The last stage of a diffusion pump is a jet of oil vapour that blows gas sideways into the foreline. We need its nozzle.

It sits in a 25 mm hole in a round shell of 1.5 mm steel sheet, whose outside is 160 mm from the pump's axis. The foreline's neck lies on the hole's axis; its 54.3 mm bore begins at 176 mm. Gas comes down outside the shell and must get into the neck round the nozzle.

Shell and nozzle are lifted out together through a 350 mm inlet, concentric with the pump. Inside the shell, keep outside radius 140 mm.

The vapour is silicone oil at about 235 C and 160 Pa, with high vacuum around. No zinc, brass or paint. The joint to the shell is permanent. 120 a year.

A nozzle needs a smooth, true bore more than strength, so I turn it from S235 bar. It welds to the shell and is nickel-plated with it.

A 24.8 mm spigot, 12 mm long, goes into the hole, and a 29 mm head stops against the shell and sets the depth. The bore is 20 mm through the spigot and then opens to 26 mm over the head's 12 mm, about 14 degrees a side, so the vapour expands and speeds up toward the neck.

The inlet limits the length. The head ends 172 mm from the axis, and its corners reach 172.6 mm, so it passes the 175 mm radius with 2.4 mm to spare.

That leaves 4 mm to the neck. At the same 14 degrees the jet is about 28 mm wide there, well inside the 54.3 mm bore, and the ring round it is open for gas.

CAD program (OpenSCAD, mm):

```openscad
// Ejector nozzle. z = 0 is the head's seat on the shell, 160 mm from the pump's axis; z points outward, to the neck.

$fn = 96;

slip = 0.2;
ejector_d = 29;
ejector_hole = 25;
ejector_throat = 20;
ejector_mouth = 26;
ejector_tail = 12;
ejector_nose = 12;

ejector_line = [
    [(ejector_hole - slip) / 2, -ejector_tail],
    [(ejector_hole - slip) / 2, 0],
    [ejector_d / 2, 0]
];

outline = concat(ejector_line, [
    [ejector_d / 2, ejector_nose],
    [ejector_mouth / 2, ejector_nose],
    [ejector_throat / 2, 0],
    [ejector_throat / 2, -ejector_tail]
]);

rotate_extrude()
    polygon(outline);
```
